In a desktop robot arm, one servo stands shaft-up and turns the whole arm. This part holds that servo above the base. Yearly need: 2,000.

Datum: the servo's shaft axis, x to the rear, y to the right, in mm.
- Below it are four M3 threaded pillars, standing 25 mm high on the base plate, at x -15 and 35, y ±25.
- The servo body is 40.8 x 20 mm, with its middle at x 10, and reaches 27.5 mm below its ears, screw heads included. Its ears rest on top of this part, with holes at x -14.25 and 34.25, y ±5, for M3.
- A cable grommet stands 4 mm out of the body's front end, 22.5 mm below the ears. The servo is fitted from above with it in place.
- The servo can stall at 1.27 N·m about its shaft, and the arm tilts it with 0.15 N·m.
- Weight here helps to steady the arm, up to 40 g.
- Used indoors, and assembled by pupils.

The servo has to drop through this part and hang by its ears, so the deck is a plate with a window. With the grommet the servo is 44.8 mm long, too long to go straight through any window that leaves useful metal at the ear holes. A window of 42 x 20.4 mm lets it be tipped in, grommet first, and leaves 1.65 mm between window and ear holes.

Stall torque puts about 1.27 / (4 x 0.0248 m) = 13 N on each ear screw. The tilt puts 0.15 / 0.0485 m = 3.1 N on each pair of ear screws, and so bends the 9 mm strips at the window's ends, between their pillars. At the ear holes, where 5.8 mm of width is left, 31 N·mm makes only about 2 MPa. The 4 mm thickness is thus for a stiff seat and for weight, about 27 g, rather than for strength. It also keeps the servo off the base plate, by 25 + 4 - 27.5 = 1.5 mm.

The outline is 60 x 58 mm, which leaves at least 2.4 mm outside the pillar holes. It is laser-cut from 5052 aluminium, tumbled and anodised.

CAD program (FreeCAD, mm):

```python
"""Deck."""

import FreeCAD as App
import Part
from FreeCAD import Vector

PLATE = 4  # base plate and deck
M3_HOLE = 3.2
PILLAR_PITCH = 50
DECK_L, DECK_W, DECK_R = 60, 58, 1
DECK_X = 10  # middle of deck, pillars and base servo
BIG_W = 20
BIG_EAR_PITCH = (48.5, 10)
WINDOW_PLAY = 0.4  # servo cases in their windows
DECK_WINDOW_L = 42  # room to tip the servo in, grommet first


def grid(pitch, x=0, y=0):
    """The four corners of a hole pattern about x, y."""
    return [(x + i * pitch[0] / 2, y + j * pitch[1] / 2) for i in (-1, 1) for j in (-1, 1)]


def rounded_box(length, width, height, radius, x=0):
    """A box about x on the XY plane, its upright edges rounded."""
    box = Part.makeBox(length, width, height, Vector(x - length / 2, -width / 2, 0))
    upright = [e for e in box.Edges if e.BoundBox.ZLength > height / 2]
    return box.makeFillet(radius, upright)


PILLARS = grid((PILLAR_PITCH, PILLAR_PITCH), DECK_X)
BIG_EARS = grid(BIG_EAR_PITCH, DECK_X)

deck = rounded_box(DECK_L, DECK_W, PLATE, DECK_R, DECK_X)
deck = deck.cut(rounded_box(DECK_WINDOW_L, BIG_W + WINDOW_PLAY, PLATE, 0.5, DECK_X))  # standard servo
deck = deck.cut([Part.makeCylinder(M3_HOLE / 2, PLATE, Vector(x, y, 0)) for x, y in PILLARS + BIG_EARS])

result = deck
Part.show(result)
```
